The body of a robot's welding torch is live. This piece goes round it, so that neither the robot nor the welder's hand touches the current. Positions are along the torch from the middle of the robot's clamp, forward positive.

1. Live brass body: 20 mm diameter from −80 to 28, then a head of 33 mm.
2. Robot's clamp: a 24 mm seat, 42 mm long, within −21.5 and 25. It squeezes with 7.5 kN.
3. A 10 mm peg of phenolic laminate passes from the clamp through this piece into the body at −9.
4. A metal sleeve of 24.1 mm bore slides over the last 16 mm at the rear.
5. A rubber boot of 32 mm bore covers the head and reaches back to 26.
6. A gloved hand holds the torch behind the clamp.
7. Welding heat and spatter; 1,500 a year.

One insulating tube over the whole length leaves no joint where current could find a way, except at the peg's hole, so the handle runs from −80 to 28 in one piece. Phenolic laminate insulates, stands the heat and doesn't creep out of a clamp as a soft plastic would. It is turned and bored.

Between the 20 mm body and the 24 mm seats of clamp and sleeve there are 2 mm of wall. The clamp's 7.5 kN over 24 × 42 mm makes 7.4 MPa, which the body behind the wall supports.

From −64 to −22 the handle thickens to 33 mm for the hand, with five grooves, 3 mm wide and 2 deep. This grip ends just behind the clamp. At the front, a collar of 31.2 mm diameter and 2 mm length fits inside the boot's rear end, so that the live head's back face is covered. A 10 mm cross hole passes the peg. This hole opens the wall between live body and clamp, so the peg must insulate too: a metal one would make the robot live.

The model, in CadQuery:

```python
"""Gun handle."""

import math
import cadquery as cq

LEAD = 0.4  # lead-in chamfer
GUN_CLAMP_R = 12
BODY_R = 10
BODY_BACK = -80
PEG_D, PEG_X, PEG_FOOT, PEG_LEN = 10, -9, 5, 15  # keys body and handle to the robot's clamp, so that the tool point comes back
JAW_BACK = 28
BOOT_R = 16
HANDLE_COLLAR = 2
HANDLE_R, HANDLE_FRONT, HANDLE_BACK, HANDLE_RIBS, RIB_PITCH = 16.5, -22, -64, 5, 7


def eased(points):
    """A list of (r, z) with a lead-in chamfer at each corner that is marked (r, z, "c")."""
    out = []
    for k, p in enumerate(points):
        if p[2:] == ("c",):
            for q in (points[k - 1], points[(k + 1) % len(points)]):
                step = LEAD / math.dist(p[:2], q[:2])
                out.append((p[0] + (q[0] - p[0]) * step, p[1] + (q[1] - p[1]) * step))
        else:
            out.append(p)
    return out


def gun_handle_profile():
    middle = (HANDLE_BACK + HANDLE_FRONT) / 2
    grooves = [p for k in range(HANDLE_RIBS) for z in [middle + RIB_PITCH * (k - (HANDLE_RIBS - 1) / 2)]
               for p in ((HANDLE_R, z - 1.5), (HANDLE_R - 2, z - 1.5), (HANDLE_R - 2, z + 1.5), (HANDLE_R, z + 1.5))]
    return [(BODY_R, BODY_BACK, "c"), (GUN_CLAMP_R, BODY_BACK, "c"), (GUN_CLAMP_R, HANDLE_BACK), (HANDLE_R, HANDLE_BACK, "c"), *grooves, (HANDLE_R, HANDLE_FRONT, "c"),
            (GUN_CLAMP_R, HANDLE_FRONT), (GUN_CLAMP_R, JAW_BACK - HANDLE_COLLAR), (BOOT_R - LEAD, JAW_BACK - HANDLE_COLLAR), (BOOT_R - LEAD, JAW_BACK), (BODY_R, JAW_BACK, "c")]


peg = cq.Workplane("YZ", origin=(-PEG_FOOT, 0, PEG_X)).circle(PEG_D / 2).extrude(-PEG_LEN)

handle = (
    cq.Workplane("XZ")
    .polyline(eased(gun_handle_profile()))
    .close()
    .revolve(360, (0, 0), (0, 1))
    .cut(peg)
)

result = handle
```
